Two parallel beams form the spine of a robot's bag gripper. They hang under an adapter plate and carry nearly everything else. Positions count along the beam from its middle.
- Above: the adapter plate, with M8 screws at ±110 and ±170.
- Below: four cross members, 30 wide, at ±240 and ±460, each pulled up by an M8 bolt from above.
- Outside the last cross members an angle bracket lies under the beam, with a leg of 58.
- Two bag presses hang under it at ±350, and hose ties sit on its sides. Presses and ties must move when the bag size changes.
- Load: the two beams share about 240 kg of gripper and bags, at up to 1.5 g, and 1,178 N upward from each press.
- Every kilogram comes off the payload.
- 1,000 a year.

Parts that must shift along the beam speak for slots, not for rows of holes. I take slotted aluminium profile of 30 x 60 in 6063-T6, with slots of 8 on all four sides, so adapter, presses, brackets and ties clamp anywhere. It stands on edge, because the outer cross members hang 290 mm beyond the last adapter screw and the beam has to be stiff upward.

The length follows from the ends. The last cross member reaches to 475 and its bracket to 533, so half of 1,090 is 545 and leaves 12 to spare.

Only the cross members get fixed places: four holes of 8.2 run down through the full 60 at ±240 and ±460. A bolt through the whole height clamps the crossing firmly, which a nut in a slot alone would do less well. The beam is sawn to length and drilled in a jig. No extrusion tool is needed.

The model, in FreeCAD:

```python
"""Top beam."""

import math

import FreeCAD as App
import Part
from FreeCAD import Vector

SIDES = (-1, 1)


def polar(r, angle):
    return r * math.cos(math.radians(angle)), r * math.sin(math.radians(angle))


def spaced(count, start=0.0):
    return [start + 360 * k / count for k in range(count)]


GRID, SLOT, SLOT_LIP = 30, 8.2, 2.2  # profile series 30, slot 8
BEAM_LENGTH = 1090
UNIT_X, CROSS_SPAN = 350, 110  # each bag's middle, and its two cross beams from there
CROSS_X = [a * UNIT_X + b * CROSS_SPAN for a in SIDES for b in SIDES]


def profile_cores(cells):
    return [(k - (cells - 1) / 2) * GRID for k in range(cells)]


def profile_outline(cells):
    """The section of a slotted profile, one cell wide and so many high."""
    half = [(SLOT / 2, 0), (SLOT / 2, SLOT_LIP), (8.2, SLOT_LIP), (8.2, 5.2), (4.4, 9)]
    groove = [(-u, v) for u, v in half] + half[::-1]
    points, w, h = [], GRID / 2, cells * GRID / 2
    for (c, s), long, out, slots in (((1, 0), w, h, [0]), ((0, 1), h, w, profile_cores(cells)), ((-1, 0), w, h, [0]), ((0, -1), h, w, profile_cores(cells))):
        side = [(1 - long, -out), *[(at + u, v - out) for at in slots for u, v in groove], (long - 1, -out)]
        points += [(u * c - v * s, u * s + v * c) for u, v in side]
    return points


def profile_voids(cells):
    cores = [[(u, v + at) for u, v in (polar(3.4, a) for a in spaced(12))] for at in profile_cores(cells)]
    half = [(4, -8), (8, -4.6), (12.8, -4.6), (12.8, 4.6), (8, 4.6), (4, 8)]
    return cores + [[(s * u, s * v + at + GRID / 2) for s in (1, -1) for u, v in half] for at in profile_cores(cells)[:-1]]


def bar_of(section, length):
    """A bar along x, centred on the origin, with a section of (y, z) points."""
    points = [Vector(-length / 2, y, z) for y, z in section]
    return Part.Face(Part.makePolygon(points + points[:1])).extrude(Vector(length, 0, 0))


cells = 2
length = BEAM_LENGTH

bar = bar_of(profile_outline(cells), length)
bar = bar.cut([bar_of(void, length) for void in profile_voids(cells)])

# the holes run from the top slot to the bottom slot, whose mouths are as wide as the drill
reach = GRID - 6
holes = [Part.makeCylinder(8.2 / 2, 2 * reach, Vector(x, 0, -reach)) for x in CROSS_X]

result = bar.cut(holes)
Part.show(result)
```
